Design the last rib before the tip in a drone's tapered outer wing. It holds the skins to shape and passes their lift to the spars. Datum: x aft from the leading edge at this rib, z up from the chord line.

- Section: chord 372, about 44 deep, 3% camber; plywood skins 1 mm thick.
- The leading-edge strip ends at x 10.
- Front spar: 3 thick at x 44. Main spar: 6 thick at x 127, with 16 x 3 caps above and below. Both have slots open at the top, down to z 12.
- The aileron's spar begins at x 287.
- Stringers, 5 x 5, lie against the upper skin at x 171, 212 and 253, and against the lower skin at x 171.
- Lift on this rib at 6 g: about 134 N.
- One per wing, 80 a year.

134 N is little for a piece 42 mm deep, so 3 mm birch plywood is enough. Laser cutting gives the curved outline and all the slots in one pass.

The rib drops onto both spars from above. Its slots are 3.2 and 6.2 mm wide and open downward, up to z 12, where they meet the spars' own slots. Over the main spar about 14 mm of rib remains under the cap's notch. That is 134 N over 14 x 3 mm, or 3 MPa.

Four notches take the stringers, with 0.2 mm of play in depth, so the skin rests on rib and stringer together.

Two windows save weight, one between the spars and one behind the main spar. They leave 10 mm of web along the skins, of which a stringer's notch takes about half. Their corners have a 3 mm radius. The rear edge butts against the aileron's spar.

CAD program (build123d, mm):

```python
"""Rib G. Here x points forward, with this rib's leading edge at x = -55.7, and y is up from the chord line."""

from bisect import bisect
from functools import cache
from math import atan2, cos, degrees, radians, tan
from build123d import *

THIN_PLY = 3
PLY = 6
THICK_PLY = 9
SKIN = 1
GLUE = 0.15
SLOT_PLAY = 0.2
CENTRE_HALF, HALF_SPAN = 490, 2000
ROOT_CHORD, TIP_CHORD, TIP_SETBACK = 530, 345, 65
ROOT_THICK, TIP_THICK, CAMBER, CAMBER_AT = 0.13, 0.1, 0.03, 0.4
TIP_UNDERSIDE = ROOT_THICK  # the flat underside keeps the root's form, so that its plywood lies on without twist
NOSE_SHARE = 0.028
FRONT_SPAR_X = -100
CAP_W, CAP_T = 16, 3  # carbon spar caps
SPAR_LAP_Z = 12
STRINGER = 5
PANEL_STRINGERS = (0.46, 0.57, 0.68)
JOINER_X, JOINER_Z = -148, 13
SLEEVE_D = 45
PANEL_SLEEVE_L = 356
SLEEVE_WEB_X = JOINER_X - (SLEEVE_D + THICK_PLY + SLOT_PLAY) / 2
MAIN_SPAR_X = SLEEVE_WEB_X - (THICK_PLY + PLY + SLOT_PLAY) / 2
DOWEL_X = -330
DOWEL_Z = 12
DOWEL_D = 10
WING_LOOM_X, WING_LOOM_Z = -262, -2
WING_PLUG = (26, 12, 14)
PANEL_RIBS = ((490, PLY), (665, PLY), (840, PLY), (1010, THIN_PLY), (1180, THIN_PLY), (1358, THIN_PLY), (1570, THIN_PLY), (1780, THIN_PLY))  # (y, thickness)
SERVO_RIB = 5
WEDGE_CHORD = 75
HINGE_GAP = 3
ARM_R = 24
SHORT_LINK = 72
WELL = (62, 28, 26)
SIDES = (-1, 1)
SWEEP = degrees(atan2(ROOT_CHORD - TIP_CHORD - TIP_SETBACK, HALF_SPAN - CENTRE_HALF))  # of the trailing edge


def along(points, x):
    """Height of a polyline at x."""
    points = sorted(points)
    k = min(max(bisect(points, (x,)), 1), len(points) - 1)
    (x0, z0), (x1, z1) = points[k - 1], points[k]
    return z0 + (z1 - z0) * (x - x0) / (x1 - x0)


def foil(chord, thick, camber, face, inset, count):
    """The upper (face 1) or lower (-1) line of a four-digit aerofoil from nose to tail, inset from the outside."""

    def spot(s):
        u = s * s
        half = 5 * thick * (0.2969 * s - 0.126 * u - 0.3516 * u**2 + 0.2843 * u**3 - 0.1036 * u**4)
        mean = camber * (1 - ((u - CAMBER_AT) / (CAMBER_AT if u < CAMBER_AT else 1 - CAMBER_AT)) ** 2)
        return Vector(-chord * u, chord * (half + face * mean) + SKIN * u + GLUE)

    points = []
    for s in (k / count for k in range(count)):
        way = (spot(s + 1e-6) - spot(s)).normalized()
        points.append((spot(s).X - inset * way.Y, face * (spot(s).Y + inset * way.X)))
    return [*points, (-chord, face * (max(SKIN - inset, 0) + GLUE / 2))]


@cache
def wing_line(y, face, inset=0.0, count=20):
    t = max(abs(y) - CENTRE_HALF, 0) / (HALF_SPAN - CENTRE_HALF)
    root, tip = foil(ROOT_CHORD, ROOT_THICK, CAMBER, face, inset, count), foil(TIP_CHORD, TIP_THICK if face > 0 else TIP_UNDERSIDE, CAMBER, face, inset, count)
    return [(a[0] + t * (b[0] - TIP_SETBACK - a[0]), a[1] + t * (b[1] - a[1])) for a, b in zip(root, tip)]


def wing_z(x, y, face, inset=SKIN + GLUE):
    """Height of the wing's surface; by default, of what is bonded inside the skin."""
    return along(wing_line(y, face, inset, 120), x)


def hinge_x(y):
    """The aileron's hinge line."""
    return -ROOT_CHORD + (abs(y) - CENTRE_HALF) * tan(radians(SWEEP)) + WEDGE_CHORD / cos(radians(SWEEP))


def nose_x(y):
    """The back of the leading edge's moulding."""
    nose, tail = wing_line(y, 1)[0][0], wing_line(y, 1)[-1][0]
    return nose + NOSE_SHARE * (tail - nose)


def arcs(points):
    """A fair line of arcs, each through three of the points."""
    return [Edge.make_three_point_arc(*points[k : k + 3]) for k in range(0, len(points) - 2, 2)]


def foil_face(line, rear):
    """The section between the lines line(1) and line(-1), cut off at x = rear."""
    upper, lower = line(1), line(-1)
    with BuildSketch() as section:
        add(Face(Wire([*arcs(lower), Edge.make_line(lower[-1], upper[-1]), *reversed(arcs(upper)), Edge.make_line(upper[0], lower[0])])))
        split(bisect_by=Plane.YZ.offset(rear))
    return section.sketch


AILERON_SERVO_Y = sum(PANEL_RIBS[SERVO_RIB]) + WELL[1] / 2
AILERON_HORN_Y = AILERON_SERVO_Y + ARM_R
AILERON_SERVO_X = hinge_x(AILERON_HORN_Y) + SHORT_LINK
TIP_RIB_Y = HALF_SPAN - PLY


def plate(sketch, thickness):
    with BuildPart() as part:
        extrude(sketch, amount=thickness, dir=(0, 0, 1))
    return part.part


def cut_rectangle(x0, x1, y0, y1, radius=0):
    with Locations(((x0 + x1) / 2, (y0 + y1) / 2)):
        if radius:
            RectangleRounded(abs(x1 - x0), abs(y1 - y0), radius, mode=Mode.SUBTRACT)
        else:
            Rectangle(abs(x1 - x0), abs(y1 - y0), mode=Mode.SUBTRACT)


def cut_mortise(x, y, width, height):
    cut_rectangle(x - (width + SLOT_PLAY) / 2, x + (width + SLOT_PLAY) / 2, y - (height + SLOT_PLAY) / 2, y + (height + SLOT_PLAY) / 2)


def cut_holes(d, *points):
    with Locations(*points):
        Circle(d / 2, mode=Mode.SUBTRACT)


def room_z(x, width, y, face):
    """How far up (face 1) or down a flat edge of that width reaches inside the skin."""
    return face * min(face * wing_z(x + k * width / 2, y, face) for k in (-1, 0, 1))


def cap_z(y, face):
    """The inner face of a spar cap, which runs straight along its panel."""
    ends = [(at, room_z(MAIN_SPAR_X, CAP_W, at, face) - face * CAP_T) for at in (CENTRE_HALF, HALF_SPAN)]
    return along(ends, max(abs(y), CENTRE_HALF))


def rib_window(y, front, rear, web=10):
    top, bottom = ([(x, wing_z(x, y, face) - face * web) for x in (front, (front + rear) / 2, rear)] for face in (1, -1))
    with BuildSketch() as window:
        add(Face(Wire([*arcs(top), Edge.make_line(top[-1], bottom[-1]), *arcs(bottom[::-1]), Edge.make_line(bottom[0], top[0])])))
        fillet(window.vertices(), 3)
    return window.sketch


def stringer_seat(x, y, face):
    """In a rib's plane: the middle of a stringer, which lies flat against the skin."""
    rear, front = (Vector(x + way * STRINGER / 2, wing_z(x + way * STRINGER / 2, y, face)) for way in SIDES)
    return Pos((rear + front) / 2) * Rot(0, 0, degrees(atan2(front.Y - rear.Y, STRINGER))) * Pos(0, -face * STRINGER / 2)


def panel_stringer_seat(share, y, face):
    nose, tail = wing_line(y, 1)[0][0], wing_line(y, 1)[-1][0]
    return stringer_seat(nose + share * (tail - nose), y, face)


def stringer_reach(share, face):
    """The lower rear ones end at the servo's well."""
    return sum(PANEL_RIBS[SERVO_RIB]) if face < 0 and share > PANEL_STRINGERS[0] else TIP_RIB_Y


def cut_stringer_notch(seat, face):
    with Locations(seat * Pos(0, face * (STRINGER - SLOT_PLAY) / 2)):
        Rectangle(STRINGER + 3 * SLOT_PLAY, 2 * STRINGER + SLOT_PLAY, mode=Mode.SUBTRACT)


def rib_outline(y, rear, lap):
    """It ends on the leading edge's moulding, and has the slot for the main spar's web and the notches for its caps."""
    with BuildSketch() as rib:
        add(foil_face(lambda face: wing_line(y, face, SKIN + GLUE), rear))
        split(bisect_by=Plane.YZ.offset(nose_x(y) - 0.05), keep=Keep.BOTTOM)
        cut_mortise(MAIN_SPAR_X, lap - 30, PLY, 60 - SLOT_PLAY)
        for face in SIDES:
            cut_mortise(MAIN_SPAR_X, cap_z(y, face) + face * 10, CAP_W, 20)
    return rib.sketch


STRINGER_RUNS = [(share, face) for face in SIDES for share in PANEL_STRINGERS]
number = 7

y, thickness = PANEL_RIBS[number]
outboard = y + thickness
rear = hinge_x(outboard) + (HINGE_GAP + PLY) / cos(radians(SWEEP)) + 0.05 if number else wing_line(outboard, 1)[-1][0] + 26
with BuildSketch() as rib:
    add(rib_outline(outboard, rear, SPAR_LAP_Z))
    cut_mortise(FRONT_SPAR_X, SPAR_LAP_Z - 30, THIN_PLY, 60 - SLOT_PLAY)
    if y < CENTRE_HALF + PANEL_SLEEVE_L:
        cut_holes(SLEEVE_D + SLOT_PLAY, (JOINER_X, JOINER_Z))
    else:
        add(rib_window(outboard, FRONT_SPAR_X - 14, MAIN_SPAR_X + 20), mode=Mode.SUBTRACT)
    if number == 0:
        cut_holes(DOWEL_D + SLOT_PLAY, (DOWEL_X, DOWEL_Z))
        cut_mortise(WING_LOOM_X, WING_LOOM_Z, *WING_PLUG[:2])
    else:
        for share, face in STRINGER_RUNS:
            if y < stringer_reach(share, face):
                cut_stringer_notch(panel_stringer_seat(share, y + thickness / 2, face), face)
        add(rib_window(outboard, MAIN_SPAR_X - 22, AILERON_SERVO_X + WELL[0] - 16 if number == SERVO_RIB else rear + 50), mode=Mode.SUBTRACT)

result = plate(rib.sketch, thickness)
```
